Under a welding robot's elbow hangs a servo motor that must be shielded from spatter and knocks, yet be quick to reach. Take the centre of its mounting face as datum, with x forward, y left and z up: the motor is 60 square and reaches down to z −114. Its plugs and their cable bends extend to y −90, and the cables arrive from behind. The casing offers two M5 threads in a face at y 34.9, at x −17.1 and 36.9, z 20.8, and one M4 thread from below at x 90.4, y −64.1, z 0.4. The guard carries no load but its own weight and an occasional bump. 1,500 a year.

A guard with three fixings and no load is a job for sheet. I use 1.5 mm DC01 steel, cut by laser, bent on the brake and powder-coated; steel stands spatter better than a plastic moulding.

The floor lies 3.6 below the motor's end. The left wall rises past the motor to the two M5 screws and clears it by 4.9. This wall has no window: a 42 × 18 one level with the encoder, at the motor's lower end, would let spatter in there, and the open rear lets the heat out. The front wall stands 2.9 ahead of the motor, then leans forward at 45° and ends in a small level tab for the M4 screw. One blank thus reaches all three threads without a separate bracket. A short wall on the right closes the corner beyond the plugs. The rear stays open, so the cables enter without a grommet, and the cover drops straight down once its three screws are out.

The part in build123d (millimetres):

```python
"""J4 motor cover.

The axes run as in the brief, but the origin is the elbow's own:
the centre of the motor's mounting face lies at (85.1, 69.1, 57.2).
"""

import math
from collections import namedtuple
from build123d import *

UP = (0, 0, 1)
FRONT = (1, 0, 0)
BACK = (-1, 0, 0)
GASKET = 0.4
CLEAR = {3: 3.4, 4: 4.5, 5: 5.5, 6: 6.6, 8: 9, 10: 11, 12: 13.5}


def sin(a):
    return math.sin(math.radians(a))


def tan(a):
    return math.tan(math.radians(a))


def level(z):
    """Sketch plane for a plan: (x, y)."""
    return Plane.XY.offset(z)


def on(place, at):
    return tuple((place * Pos(*at)).position)


def aim(place, way):
    return tuple((place * Pos(*way)).position - place.position)


def box(u0, u1, v0, v1, r=0):
    return [(u0, v0, r), (u1, v0, r), (u1, v1, r), (u0, v1, r)]


def neighbours(corners):
    points = [Vector(c[0], c[1]) for c in corners]
    return [(p, (points[k - 1] - p).normalized(), (points[(k + 1) % len(points)] - p).normalized()) for k, p in enumerate(points)]


def outline(plane, corners):
    """A sketch from corners (u, v, radius)."""
    arcs = []
    for (p, a, b), (_, _, r) in zip(neighbours(corners), corners):
        half = a.get_angle(b) / 2
        arcs.append((p + a * (r / tan(half)), p + (a + b).normalized() * (r / sin(half) - r), p + b * (r / tan(half))) if r else (p, None, p))
    with BuildSketch(plane) as sketch:
        with BuildLine():
            for (start, middle, end), following in zip(arcs, arcs[1:] + arcs[:1]):
                if middle is not None:
                    ThreePointArc(start, middle, end)
                if (following[0] - end).length > 1e-4:
                    Line(end, following[0])
        make_face()
    return sketch.sketch


Panel = namedtuple("Panel", "corners holes flanges windows", defaults=[(), (), ()])
Flange = namedtuple("Flange", "a b angle panel")
Sheet = namedtuple("Sheet", "thickness plane panel")


def panel_sketch(panel):
    with BuildSketch() as flat:
        add(outline(Plane.XY, panel.corners))
        for window in panel.windows:
            add(outline(Plane.XY, window), mode=Mode.SUBTRACT)
        for u, v, d in panel.holes:
            with Locations((u, v)):
                Circle(d / 2, mode=Mode.SUBTRACT)
    return flat.sketch


def hinge_of(flange):
    return Pos(*flange.a) * Rot(0, 0, math.degrees(math.atan2(flange.b[1] - flange.a[1], flange.b[0] - flange.a[0])))


GEAR_BOX_Z = 68
GEAR_PLATE_T = 10
GEAR_PLATE_Z = GEAR_BOX_Z - GASKET - GEAR_PLATE_T
J4_COVER_SCREWS = [(x, 104, 78) for x in (68, 122)]
J4_COVER_TAB = (175.5, 5, GEAR_PLATE_Z)
J4_COVER_SLOPE = Panel([(0, 0, 0), (128.5, 0, 0), (128.5, 62, 0), (117, 62, 1), (117, 70, 0), (77, 70, 0), (77, 62, 1), (0, 62, 0)],
                       flanges=[Flange((77, 70), (117, 70), -45, Panel([(0, 0, 0), (40, 0, 0), (40, 9.5, 3), (0, 9.5, 3)], [(25 - J4_COVER_TAB[1], J4_COVER_TAB[0] - 170.5, CLEAR[4])]))])
J4_COVER_Z = GEAR_PLATE_Z - 119.5
J4_MOTOR_COVER = Sheet(1.5, level(J4_COVER_Z), Panel(box(56, 116.5, -27, 102.5), flanges=[
    Flange((116.5, 102), (116.5, -26.5), 90, Panel(box(0, 128.5, 0, 64), flanges=[Flange((0, 64), (128.5, 64), -45, J4_COVER_SLOPE)])),
    Flange((56, 102.5), (116, 102.5), 90, Panel([(0, 0, 0), (60, 0, 0), (63, 4, 0), (63, 64, 0), (108, 109, 2), (108, 115, 2), (76, 115, 2), (76, 146, 4), (0, 146, 4)],
                                                [(x - 56, z - J4_COVER_Z - 3, CLEAR[5]) for x, _, z in J4_COVER_SCREWS])),
    Flange((116, -27), (76, -27), 90, Panel([(0, 0, 0), (40, 0, 0), (40, 109, 2), (-48, 109, 1), (-3, 64, 0), (-3, 4, 0)]))]))
sheet = J4_MOTOR_COVER

t, panels = sheet.thickness, [(sheet.plane.location, sheet.panel)]
with BuildPart() as piece:
    for place, panel in panels:
        extrude(place * panel_sketch(panel), amount=t, dir=aim(place, UP))
        for flange in panel.flanges:
            root, centre = place * hinge_of(flange), 2 * t if flange.angle > 0 else -t
            edge = root * outline(Plane.XZ, box(0, math.dist(flange.a, flange.b), 0, t))
            revolve(edge, Axis(on(root, (0, 0, centre)), aim(root, FRONT if flange.angle > 0 else BACK)), abs(flange.angle))
            panels.append((root * Pos(0, 0, centre) * Rot(flange.angle, 0, 0) * Pos(0, 0, -centre), flange.panel))

result = piece.part
```
